3,000 a year of a small corner piece that ties the deck of a tracked rover to its side walls, six to a rover.

The deck's underside and the wall's inner face stand at 90 degrees. Take the line where the two faces would meet as the datum. Each face has two M4 screws, 14.5 and 32.5 mm from that line, with their nuts (7 mm across flats, 5 mm high) on the inside of the corner. Deck and wall are 2 mm sheet. The wall stops 8 mm below the deck's underside, so the brackets alone carry the deck.

In the worst jolt, with the payload over one pair of brackets, the deck presses down on one with 80 N, possibly all at the outer screw. The rover is used outdoors in dry weather, and its mass counts.

The worst moment is 80 N x 32.5 mm = 2,600 N mm. I make the bracket 16 mm wide, so 11.5 mm is left beside a 4.5 mm screw hole. In 3 mm aluminium 5052-H32 that section sees 151 MPa, under the yield of about 190 MPa. In 2 mm sheet it would see 339 MPa and bend for good.

The shape is a laser-cut strip with one square bend, inner radius 3 mm. Both legs are 39 mm long, which puts 6.5 mm of metal beyond the outer screw's centre. The flat of each leg starts 6 mm from the corner, and the first nut reaches in to about 10.5 mm, so it seats on flat metal and clears the nut on the other leg. The legs and their hole spacings are equal, so the bracket fits either way round and on both sides of the rover. The free corners are rounded to 4 mm.

The part in CadQuery (millimetres):

```python
"""Bracket. An angle whose outer faces lie on z = 0 and x = 0.

It is drawn upside down: the deck goes against z = 0 and the wall against x = 0, and the datum line is the Y axis.
"""

import cadquery as cq

CLEAR = {2: 2.4, 2.5: 2.7, 3: 3.4, 4: 4.5}  # clearance holes
BRACKET_W, BRACKET_T, BRACKET_LEG, BRACKET_HOLES, BRACKET_CORNER_R = 16, 3, 39, (14.5, 32.5), 4

bend = 2 * BRACKET_T  # outer radius of the bend
bracket = (
    cq.Workplane("XZ")
    .moveTo(-BRACKET_LEG, 0)
    .lineTo(-bend, 0)
    .tangentArcPoint((0, bend), relative=False)
    .lineTo(0, BRACKET_LEG)
    .lineTo(-BRACKET_T, BRACKET_LEG)
    .lineTo(-BRACKET_T, bend)
    .tangentArcPoint((-bend, BRACKET_T), relative=False)
    .lineTo(-BRACKET_LEG, BRACKET_T)
    .close()
    .extrude(BRACKET_W / 2, both=True)
    .edges("(|Z and <X) or (|X and >Z)")
    .fillet(BRACKET_CORNER_R)
)

deck_holes = (
    cq.Workplane("XY")
    .pushPoints([(-d, 0) for d in BRACKET_HOLES])
    .circle(CLEAR[4] / 2)
    .extrude(2 * BRACKET_T, both=True)
)
wall_holes = (
    cq.Workplane("YZ")
    .pushPoints([(0, d) for d in BRACKET_HOLES])
    .circle(CLEAR[4] / 2)
    .extrude(2 * BRACKET_T, both=True)
)

result = bracket.cut(deck_holes).cut(wall_holes)
```
